The underside of a micro servo needs a lid that closes the electronics bay and clamps the lead. Datum: middle of the footprint at the floor, z up.

- Meets the case above at z 5.4, where the case measures 21.34 × 11.44 with 0.8 walls, rebated inside to 0.38 for a locating lip. The rebate is 0.6 deep, and stops at the screw columns, in a 2.58 square round each screw.
- Two 1.0 screws pass up at (9.55, -4.6) and (-9.55, 4.6). Their heads, 1.8 across and 0.6 high, must not stand below the floor.
- Motor at x 6.15, 7.0 across, ends at z 1.0. If its bond fails, it must not sink out of mesh.
- Circuit board's underside at z 6.8, with bare edges at x -3.5 from y ±4.3 to ±4.8. It needs backing but no preload.
- Flat lead, 0.9 thick, leaves at -x under a notch whose roof is at z 6.6. Grip it.
- Dry use, -10 to +50 °C; 300,000 a year.

A plain tray with a 0.8 mm floor does most of this; the rest is a few raised features. PA6 by injection moulding suits the thin walls and the number needed.

The lip is 0.5 mm high and 0.36 mm thick, and fits inside the rebate. At the lead it rises into the notch and leaves 6.6 - 5.9 = 0.7 mm, so the 0.9 mm cores are squeezed by 0.2. That clamps the lead without another piece.

Two diagonal corners are relieved by 0.7 mm. The 0.6 mm heads then stay 0.1 mm above the floor plane. Inside, the floor steps up over them to keep its thickness.

A pad under the motor stops at z 0.9. The 0.1 mm gap means that the screws never press on the can, yet a loose motor can drop no further. Two posts end 0.1 mm under the board's bare edges for the same reason. The walls and the posts' feet have 0.5° of draft.

The model, in build123d:

```python
"""Bottom cover."""

import math
from build123d import *

LENGTH, WIDTH, CORNER_R, EDGE_R = 21.5, 11.6, 0.9, 0.5
Z_LOW_SEAM = 5.4
Z_TOP_SEAM = 14.5
RELIEF, RELIEF_H = 2.4, 0.7
WALL, DRAFT = 0.8, 0.5
SLOPE = math.tan(math.radians(DRAFT))
LOW_INSET = (Z_TOP_SEAM - Z_LOW_SEAM) * SLOPE
STAGE_1 = (0.2, 8, 42, 0.25, (0.95, 0.85), (0.95, 0.85))
STAGE_4 = (0.4, 7, 23, 0.15, (0.95, 0.85), (0.85, 0.75))


def centres(stage):
    return stage[0] * (stage[1] + stage[2]) / 2


X_OUT = -4.85
X_PIN = X_OUT + centres(STAGE_4)
X_MOTOR = X_PIN + centres(STAGE_1)
Z_DECK = 12.0
DECK_T = 1.0
Z_CEILING = Z_DECK - DECK_T
GAP = 0.1  # between faces that mustn't touch when the case is shut
LIP_CHAMFER = 0.1
FIT = 0.06
STEP_T, STEP_H = 0.38, 0.5  # stepped joint at the lower seam
COLUMN_R, COLUMN_CLEAR, INNER_R = 1.2, 2.7, 0.22
SEAT_DEPTH = 2.9
MOTOR_REST_D = 4.0
RAIL_H = 0.5
POST_X, POST_Y, POST_W = -3.5, 4.3, 1.0
Z_SEAT = Z_CEILING - SEAT_DEPTH
SCREW_X, SCREW_Y = LENGTH / 2 - RELIEF / 2, WIDTH / 2 - RELIEF / 2
SCREW_PLACES = [(SCREW_X, -SCREW_Y), (-SCREW_X, SCREW_Y)]
SCREW_CLEAR_D = 1.15
MOTOR_L = 10.0
BOARD_W = 9.6
BOARD_T = 0.8
Z_BOARD = Z_SEAT - RAIL_H - BOARD_T  # the face with the parts, which looks down
UP = (Align.CENTER, Align.CENTER, Align.MIN)


def outline(inset=0.0, corner=None):
    """The case's plan, drawn in by inset."""
    with BuildSketch() as plan:
        RectangleRounded(LENGTH - 2 * inset, WIDTH - 2 * inset, corner or max(CORNER_R - inset, 0.3))
    return plan.sketch


def rim(outer, inner, clear):
    """A band round the case between two plans, broken at the screw columns."""
    with BuildSketch() as band:
        add(outer)
        add(inner, mode=Mode.SUBTRACT)
        with Locations(*SCREW_PLACES):
            Rectangle(clear, clear, mode=Mode.SUBTRACT)
    return band.sketch


def at_height(z, sketch, x=0.0):
    return Pos(x, 0, z) * sketch


def room(inset, z_mouth, z_floor):
    """The hollow of a case part, drafted from its mouth, less the two screw columns."""
    depth = z_floor - z_mouth
    with BuildPart() as hollow:
        extrude(at_height(z_mouth, outline(inset)), depth, taper=DRAFT)
        fillet(hollow.edges().group_by(Axis.Z)[-1 if depth > 0 else 0], INNER_R)
        with Locations(*[Location((x, y, z_mouth), (0 if depth > 0 else 180, 0, 0)) for x, y in SCREW_PLACES]):
            Cone(COLUMN_R, COLUMN_R + abs(depth) * SLOPE, abs(depth), align=UP, mode=Mode.SUBTRACT)
    return hollow.part


room_inset = LOW_INSET + WALL
with BuildSketch() as feet:
    with Locations(*[(POST_X, way * (POST_Y + WALL / 2)) for way in (-1, 1)]):
        Rectangle(POST_W, WALL)
with BuildPart() as tray:
    add(room(room_inset, Z_LOW_SEAM, WALL))
    # The floor steps up over the screw heads
    with Locations(*SCREW_PLACES):
        Cylinder(RELIEF / 2 + WALL, RELIEF_H + WALL, align=UP, mode=Mode.SUBTRACT)
    # The pad under the motor, and the feet of the two posts under the board
    with Locations((X_MOTOR, 0)):
        Cylinder(MOTOR_REST_D / 2, Z_CEILING - MOTOR_L - GAP, align=UP, mode=Mode.SUBTRACT)
    with BuildSketch(Plane.XY.offset(Z_LOW_SEAM)):
        add(feet.sketch)
    extrude(amount=-Z_LOW_SEAM, taper=-DRAFT, mode=Mode.SUBTRACT)

with BuildPart() as cover:
    extrude(at_height(Z_LOW_SEAM, outline(LOW_INSET)), -Z_LOW_SEAM, taper=DRAFT)
    fillet(cover.edges().group_by(Axis.Z)[0], EDGE_R)
    # Tray and stepped lip
    add(tray.part, mode=Mode.SUBTRACT)
    extrude(at_height(Z_LOW_SEAM, rim(outline(LOW_INSET + STEP_T + FIT), outline(room_inset), COLUMN_CLEAR) + feet.sketch), STEP_H)
    chamfer(cover.edges().group_by(Axis.Z)[-1], LIP_CHAMFER)
    # The posts back the board's bare edges
    with Locations(*[(POST_X, way * (POST_Y + BOARD_W / 2) / 2, Z_LOW_SEAM) for way in (-1, 1)]):
        Box(POST_W, BOARD_W / 2 - POST_Y, Z_BOARD - GAP - Z_LOW_SEAM, align=UP)
    chamfer(cover.edges().group_by(Axis.Z)[-1], LIP_CHAMFER)
    # Corner reliefs for the screw heads
    for x, y in SCREW_PLACES:
        with BuildSketch():
            with Locations((math.copysign(LENGTH / 2, x), math.copysign(WIDTH / 2, y))):
                RectangleRounded(2 * RELIEF, 2 * RELIEF, RELIEF / 2)
        extrude(amount=RELIEF_H, mode=Mode.SUBTRACT)
    with Locations(*SCREW_PLACES):
        Cylinder(SCREW_CLEAR_D / 2, Z_LOW_SEAM, align=UP, mode=Mode.SUBTRACT)

result = cover.part
```
